The equipment tray of a clinic machine is assembled from front and rear sections. On each side, an open notch is left between them in the sloping wall. We need the piece that ties the sections together across that notch and closes it.

Take the middle of the notch on the wall's inner face as datum, with x forward and u up the slope.

- The notch is 19 mm wide along x and leans forward by 29 degrees as it goes up.
- The flat inner face runs from u = -21 to u = +22 mm and continues well past the notch in x.
- The sections are painted nylon, about 3 mm thick, and aren't taken apart again.
- A hand resting on the rim loads the joint with about 50 N.
- The piece is seen from outside through the notch.
- Two per machine, ten a year.

Since the sections stay together for good, I bond a plate across the notch and leave the thin nylon undrilled. The plate is 304 stainless, 3 mm thick, laser-cut and tumbled; it shows through the notch and needs no paint.

It's 40 mm high, which fits the 43 mm of flat face. The length comes from the notch's lean. At u = 20 the notch's edge has moved to 11.3 + 9.5 = 20.8 mm from the middle, so a 70 mm plate still overlaps by 14 mm at its tightest corner. On average each side has 25.5 x 40 = 1,020 mm² of bond, and 50 N over that is only 0.05 MPa.

Corners are rounded by 3 mm. The plate has no holes. Nothing has to go through it, and a hole can spoil the closure: at u = 15 the notch spans x = -1 to 18 mm, so a 4 mm hole at x = 8 would lie wholly inside it and leave an opening that shows from outside.

The part in CadQuery (millimetres):

```python
"""Tray splice."""

import cadquery as cq

SPLICE_T = 3


def make_tray_splice():
    return cq.Workplane("XY").rect(70, 40).extrude(SPLICE_T).edges("|Z").fillet(3)


result = make_tray_splice()
```
